Bedding and doll lie on this piece, the floor of a toy bed of which 10,000 are made a year, and it must bear 133.5 N pressed on the bedding. It is held only at its edges, in grooves 3.5 mm wide: those in the side rails are 5 mm deep, in faces 258 mm apart, and those in the end panels are 4.5 mm deep, in faces 501 mm apart. Square posts with 3 mm rounded edges fill the four corners, their faces 251 mm apart across the bed and 491 mm along it, and the piece slides in lengthwise from the open foot end.

The grooves call for a thin, flat sheet. Plywood of 3 mm leaves 0.5 mm of play in thickness, so it slides home even with a little paint on it. Its face grain runs across the bed, the short way between the rails, where it works hardest.

The outline is 267 × 509 mm, 1 mm less each way than the grooves' floors allow. Centred, it enters the rails by 4.5 mm and the end panels by 4 mm. Pushed fully to one end, it keeps 3.5 mm in the other panel.

Notches of 8.5 × 9.5 mm clear the posts by 0.5 mm. Their inside corners have a 3 mm radius, which a router cutter leaves anyway.

A 200 mm strip loaded at its middle would see 133.5 × 258 / 4 / 300 = 29 MPa as solid wood. The cross plies spread the load less, so the real stress is higher and needs a load test.

The model, in CadQuery:

```python
"""Base."""

import cadquery as cq

POST = 19
POST_R = 3
POST_X = 135
POST_Y = 255
RAIL_T = 12
RAIL_L = 2 * POST_Y - POST
PANEL_W = 2 * POST_X - POST
PANEL_T = 9
BASE_T = 3
BASE_PLAY = 1
RAIL_GROOVE = 5
PANEL_GROOVE = 4.5
BASE_W, BASE_L = 2 * (POST_X + RAIL_GROOVE) - RAIL_T - BASE_PLAY, 2 * (POST_Y + PANEL_GROOVE) - PANEL_T - BASE_PLAY


def notched_base():
    """Notched round the four posts."""
    notch_x = (PANEL_W - BASE_PLAY) / 2
    notch_y = (RAIL_L - BASE_PLAY) / 2
    inner_corners = cq.selectors.BoxSelector(
        (-notch_x - 1, -notch_y - 1, -1), (notch_x + 1, notch_y + 1, BASE_T + 1)
    )
    return (
        cq.Workplane("XY")
        .rect(BASE_W, RAIL_L - BASE_PLAY)
        .extrude(BASE_T)
        .union(cq.Workplane("XY").rect(PANEL_W - BASE_PLAY, BASE_L).extrude(BASE_T))
        .edges("|Z")
        .edges(inner_corners)
        .fillet(POST_R)
    )


result = notched_base()
```
